This part carries fibre cords from a level duct down through 90 degrees; a snap-on cover closes its outer side. Datum, in mm: bend axis Y, zero at mid-width; Z outward along the bisector; X square to both. The cover's features repeat at ±X, ±Y.

- Cable surface radius: 30 minimum. Permanent cord load: 30 N.
- Ends: 8 straight beyond the quarter bend, U section 50 x 50 outside. Joiner catches need a 28 x 4 slot in each wall, 4 from the end, at half depth.
- Cover, fitted along Z: underside radius 78.6; flanges 50.4 apart.
- Its feet land at Z 51.2, X 50.2 to 50.8, Y 22.3 to 25.4; higher up they reach X 51.4.
- Its 8 N/mm tabs centre on X 42, outer faces Y 23.0, with windows 5 wide, Z 54.4 to 57.4.
- Cover on or off: 10 to 40 N.
- Halogen-free, UL 94 V-1, 50 °C.
- 20,000 a year.

The floor takes the minimum radius, 30 mm, and is 2 mm thick. That puts the rims at 78 mm, 0.6 mm under the cover. Cords draped at 30 N press 1 N per mm of bend, which gives about 8 MPa across the 45 mm floor. Halogen-free PC-ABS V0 carries that easily, and it moulds well at this volume.

The walls keep their outer faces at 50 mm and take 1 degree of draft inside, from 1.5 mm at the rim to 2.3 mm at the root.

The notches are 3 mm wide and run along Z, so the cover's feet drop straight in and land at Z 51.2.

Each tab needs something to snap over, so a bead 1.1 mm high and 2 mm long stands inside the wall. It pushes the tab aside by about 0.5 mm once the flange backs the wall. A 30 degree ramp gives about 18 N to fit, and a 40 degree back about 25 N to remove. A 0.7 mm chamfer on each rim leads the tabs in.

The part in CadQuery (millimetres):

```python
"""Channel."""

from math import cos, hypot, radians, sin, sqrt, tan
import cadquery as cq

BEND = 90
BEND_R = 30  # cable side of the floor: the least radius for fibre
LEAD_IN = 8  # straight length at each end
DRAFT = 1
WIDTH = 50
DEPTH = 50
FLOOR = 2
WALL = 1.5  # at the rim; the draft thickens it toward the floor
RIM_LEAD = 0.7  # chamfer of the rim's inner edge
CORNER_R = 4
COVE_R = 2
FOOT = 1.5  # flat under each end of the floor; one takes the gate
GATE_RECESS = 6  # width over which the floor's end is cut back above the gate
SLOT_L = 28  # slots for the joiner's catches, at half depth
SLOT_W = 4
SLOT_STRIP = 4  # between slot and end face
NOTCH_X = 49  # crown to the nearer flank
NOTCH_W = 3
NOTCH_DEPTH = 9.5  # along that flank
CUT_R = 0.8  # corners of slots and notches
BEAD_X, BEAD_Z = 42, 55  # lower edge of the land
BEAD = 1.1
BEAD_L = 2
BEAD_LAND = 0.4
RAMP_ANGLE = 30  # both from the line of fitting
BACK_ANGLE = 40
HALF = radians(BEND / 2)
UNDER_R = BEND_R - FLOOR
RIM_R = UNDER_R + DEPTH
NOTCH_Z = sqrt(RIM_R**2 - NOTCH_X**2) - NOTCH_DEPTH
BEAD_Y = WIDTH / 2 - WALL - (RIM_R - hypot(BEAD_X, BEAD_Z)) * tan(radians(DRAFT))  # the wall's face there
END = cq.Plane(
    origin=(LEAD_IN * cos(HALF), 0, -LEAD_IN * sin(HALF)),
    xDir=(0, 1, 0),
    normal=(cos(HALF), 0, -sin(HALF)),
)  # an end face: x across the duct, y along the radius


def end_point(radius):
    """Where that radius meets the end face, as (x, z)."""
    point = END.toWorldCoords((0, radius, 0))
    return point.x, point.z


FOOT_X = end_point(UNDER_R)[0]
FOOT_Z = end_point(UNDER_R)[1] + FOOT / 2


def bend_line(radius):
    """Lead-in, arc and lead-in at that radius."""
    x, z = end_point(radius)
    arc_x, arc_z = radius * sin(HALF), radius * cos(HALF)
    return (
        cq.Workplane("XZ")
        .moveTo(x, z)
        .lineTo(arc_x, arc_z)
        .threePointArc((0, radius), (-arc_x, arc_z))
        .lineTo(-x, z)
        .wire()
        .val()
    )


def four(feature):
    """A feature at all four corners."""
    return feature.mirror("XZ", union=True).mirror("YZ", union=True)


def trough():
    """The duct's U section, carried round the bend."""
    draft = radians(DRAFT)
    side = WIDTH / 2
    rim = side - WALL
    inner = rim - (DEPTH - FLOOR) * tan(draft)  # where the wall's face meets the floor
    cove = COVE_R * tan(radians(90 - DRAFT) / 2)  # from there to the ends of the cove
    lead_x, lead_y = rim - RIM_LEAD * sin(draft), RIM_R - RIM_LEAD * cos(draft)
    cove_x, cove_y = inner + cove * sin(draft), BEND_R + cove * cos(draft)
    body = (
        cq.Workplane(END)
        .moveTo(CORNER_R - side, UNDER_R)
        .lineTo(side - CORNER_R, UNDER_R)
        .tangentArcPoint((side, UNDER_R + CORNER_R), relative=False)
        .lineTo(side, RIM_R)
        .lineTo(rim + RIM_LEAD, RIM_R)
        .lineTo(lead_x, lead_y)
        .lineTo(cove_x, cove_y)
        .tangentArcPoint((inner - cove, BEND_R), relative=False)
        .lineTo(cove - inner, BEND_R)
        .tangentArcPoint((-cove_x, cove_y), relative=False)
        .lineTo(-lead_x, lead_y)
        .lineTo(-rim - RIM_LEAD, RIM_R)
        .lineTo(-side, RIM_R)
        .lineTo(-side, UNDER_R + CORNER_R)
        .tangentArcPoint((CORNER_R - side, UNDER_R), relative=False)
        .close()
        .sweep(bend_line(BEND_R))
    )
    below = cq.Workplane("XY", origin=(0, 0, FOOT_Z)).rect(4 * RIM_R, 2 * WIDTH).extrude(-DEPTH)
    recess = cq.Workplane("XY", origin=(FOOT_X + FOOT / 2, 0, FOOT_Z)).box(
        FLOOR, GATE_RECESS, FLOOR, centered=(False, True, False)
    )
    return body.cut(below).cut(recess)


# Joiner slots
slot_x, slot_z = end_point(UNDER_R + DEPTH / 2)
slots = (
    cq.Workplane(cq.Plane(origin=(slot_x, 0, slot_z), xDir=END.zDir, normal=(0, -1, 0)))
    .center(-SLOT_STRIP - SLOT_W / 2, 0)
    .box(SLOT_W, SLOT_L, 2 * WIDTH)
    .edges("|Y")
    .fillet(CUT_R)
    .mirror("YZ", union=True)
)

# Notches for the cover's lugs
notches = (
    cq.Workplane("XZ", origin=(NOTCH_X, 0, NOTCH_Z))
    .box(NOTCH_W, DEPTH, 2 * WIDTH, centered=(False, False, True))
    .edges("|Y")
    .fillet(CUT_R)
    .mirror("YZ", union=True)
)

# Beads for the cover's tabs: a ramp that leads in, a land, and a back that holds
root = BEAD + WALL / 2  # lies in the wall
back, ramp = root / tan(radians(BACK_ANGLE)), root / tan(radians(RAMP_ANGLE))
bead = (
    cq.Workplane("YZ", origin=(BEAD_X, BEAD_Y - BEAD, BEAD_Z))
    .polyline([(0, 0), (root, -back), (root, BEAD_LAND + ramp), (0, BEAD_LAND)])
    .close()
    .extrude(BEAD_L / 2, both=True)
)

result = trough().cut(slots).cut(notches).union(four(bead))
```
